Contractors push this hose cart over gravel, lawn and kerbs, and a flat tyre stops their day. Give us one that can't go flat.

The wheel's axis is 145 mm above the ground. The rim has a seat 144 mm across and 76 mm wide, between 1.5 mm steel lips that rise to 164 mm. The rim is welded up before the tyre goes on, so it doesn't come apart. Measured from the wheel's middle plane, the cart's side is 51 mm inboard; the axle nut ends 53 mm outboard.

Each wheel carries 220 N, and three times that for a moment at a kerb. The tyre must not creep round the rim. Yearly need: 6,000.

Solid foam has no air to lose and is still soft enough to stretch over a one-piece rim. It is moulded as a ring 290 mm across and 88 wide. The width spreads the load on grass and leaves 7 mm to the cart's side.

The bore is 141 mm on a 144 mm seat. That 2% stretch grips the rim against creep, and the base fills the 76 mm between the lips. It goes on over a soaped cone.

The tread has five rows of 48 blocks, 2.5 mm high. They are V-shaped, and neighbouring rows point opposite ways. The grooves widen outward at 15° a side so that the mould's segments can draw clear. The crown falls 3 mm towards the edges, so on hard ground the cart rolls mainly on the middle rows and turns more easily.

The model, in CadQuery:

```python
"""Tyre."""

from math import hypot, radians, tan
import cadquery as cq

TYRE_R, TYRE_W, TREAD_DEPTH, TREAD_CROWN = 145, 88, 2.5, 3
TREAD_ROWS, TREAD_ROW_W, TREAD_BLOCKS, TREAD_GAP, TREAD_VEE, TREAD_DRAFT = 5, 15.5, 48, 1, 3, 15
RIM_T = 1.5
RIM_R = 82
RIM_SEAT_R = 72
RIM_HALF_W = 38
BEAD_LINE_R = 97
TYRE_STRETCH = 1.5


def tyre_body(radius):
    """The tyre without its pattern, out to that radius at the crown."""
    side, half, bead = TYRE_W / 2, TREAD_ROWS * TREAD_ROW_W / 2, RIM_HALF_W + RIM_T + 1
    crown = [(radius - TREAD_CROWN, half - 1), (radius - TREAD_CROWN / 3, 1.5 * TREAD_ROW_W), (radius, TREAD_ROW_W / 2), (radius, 0)]
    return (
        cq.Workplane("XZ")
        .moveTo(RIM_SEAT_R - TYRE_STRETCH, 0)
        .lineTo(RIM_SEAT_R - TYRE_STRETCH, RIM_HALF_W - 2 * RIM_T)
        .tangentArcPoint((2 * RIM_T, 2 * RIM_T))
        .lineTo(RIM_R + 0.5, RIM_HALF_W)
        .lineTo(RIM_R + 1, bead)
        .lineTo(BEAD_LINE_R - 1, side - 1)
        .lineTo(BEAD_LINE_R, side - 2.5)
        .lineTo(BEAD_LINE_R + 1, side - 1)
        .threePointArc((115, side), (TYRE_R - 8, half + 1))
        .polyline(crown, includeCurrent=True)
        .mirrorX()
        .revolve(360, (0, 0), (0, 1))
    )


def chevron(long, vee, tip, wide):
    """The corners of a tread block's outline."""
    return [(-long - vee, -wide), (long - vee, -wide), (long + tip, 0), (long - vee, wide), (-long - vee, wide), (tip - long, 0)]


crown, blocks, wide = tyre_body(TYRE_R), [], (TREAD_ROW_W - TREAD_GAP) / 2
height = 7
inset = height * tan(radians(TREAD_DRAFT))
for row in range(TREAD_ROWS):
    out = row - (TREAD_ROWS - 1) / 2
    root = TYRE_R - TREAD_DEPTH - 0.8 - TREAD_CROWN * (0, 1 / 3, 1)[int(abs(out))]
    long, vee = root * radians(180 / TREAD_BLOCKS) - TREAD_GAP / 2, TREAD_VEE / 2 * (-1) ** row
    # the drafted outline: every side moved in by the inset
    top_long = long - inset * hypot(wide, 2 * vee) / wide
    top_vee = vee - 2 * vee * inset / wide
    block = (
        cq.Workplane("YZ", origin=(root, 0, out * TREAD_ROW_W))
        .polyline(chevron(long, vee, vee, wide))
        .close()
        .workplane(offset=height)
        .polyline(chevron(top_long, top_vee, vee, wide - inset))
        .close()
        .loft(ruled=True)
        .intersect(crown)
    )
    blocks += [block.val().rotate((0, 0, 0), (0, 0, 1), (k + row % 2 / 4) * 360 / TREAD_BLOCKS) for k in range(TREAD_BLOCKS)]

result = tyre_body(TYRE_R - TREAD_DEPTH).union(cq.Workplane().newObject(blocks))
```
